- Carries the rotor of a direct-drive motor on the roll shaft of an aircraft's camera head, and one half of the roll stop.
- Datum: the rear face of the front ball bearing; distances count aft along the shaft.
- Shaft: 16.96 mm diameter. The bearing's inner ring is 20 in bore and about 23.8 outside.
- Rotor: bore 26, from 13.5 to 25.5, bonded on.
- An encoder ring, bore 17 and outside 25, begins at 28.5. A lock nut behind it clamps ring, hub and bearing together.
- A fixed M4 stop screw points inward at 8, its tip at radius 17. Something on the hub must meet it. Until it is fitted, its hole is the only way in from the side for another screw and its key.
- The housing leaves radius 16 up to 3.5, then radius 24 up to 15.5.
- Torque: 0.25 N m steady, 0.7 peak.
- 120 a year.

The hub is a spacer in a clamped stack as well as a rotor seat, so its end faces matter as much as its diameters. It is 28.5 mm long with a 17 mm bore. I turn bore and rotor seat in one chucking, so the rotor runs true in its narrow air gap.

The front end is 23 mm in diameter, so it presses only on the bearing's inner ring. A 28 mm collar follows. Its rear face is the shoulder that sets the rotor at 13.5 mm, and its thickness gives depth for two cross holes at 8 mm: an M3 set screw against slipping, and a 3.1 mm hole for a bonded 3 mm stop pin. The pin meets the rim of the screw's tip near radius 17.5, so the motor's 0.7 N m peak loads it with 40 N. The rotor seat is 25.97 mm, which leaves a thin glue gap.

7075-T6 keeps the short thread strong. The piece is anodised.

The model, in CadQuery:

```python
"""Rotor hub. z runs aft along the shaft; the brief's datum, the bearing's rear face, is at z = 18.5."""

import math
import cadquery as cq

ROLL = 20
SET_SCREW_AT = 26.5
ROTOR_HUB = [(11.5, 18.5, 0.2), (11.5, 23), (14, 23, 0.3), (14, 32), (12.985, 32), (12.985, 47, 0.4)]
ROTOR_HUB_BORE = [(8.5, 18.5, 0.3), (8.5, 47, 0.3)]


def sin(angle):
    return math.sin(math.radians(angle))


def cos(angle):
    return math.cos(math.radians(angle))


def peg(place, d, start, end):
    """A cylinder along the z of a place."""
    return cq.Workplane(place).workplane(offset=start).circle(d / 2).extrude(end - start)


def chamfered(points):
    """A closed outline with the chamfers of its corners drawn in."""
    out = []
    for before, here, after in zip(points[-1:] + points, points, points[1:] + points[:1]):
        if len(here) == 2:
            out.append(here)
            continue
        for other in (before, after):
            step = here[2] / math.dist(here[:2], other[:2])
            out.append((here[0] + (other[0] - here[0]) * step, here[1] + (other[1] - here[1]) * step))
    return out


def turned(outside, bore):
    """A body of revolution about z; bore is a profile."""
    return (
        cq.Workplane("XZ")
        .polyline(chamfered(outside + bore[::-1]))
        .close()
        .revolve(360, (0, 0, 0), (0, 1, 0))
    )


def radial(angle, at):
    return cq.Plane(origin=(0, 0, at), xDir=(0, 0, 1), normal=(cos(angle), sin(angle), 0))


hub = turned(ROTOR_HUB, ROTOR_HUB_BORE)
for angle, d in ((270, 3), (90 - ROLL, 3.1)):
    hub = hub.cut(peg(radial(angle, SET_SCREW_AT), d, 0, 15))

result = hub
```
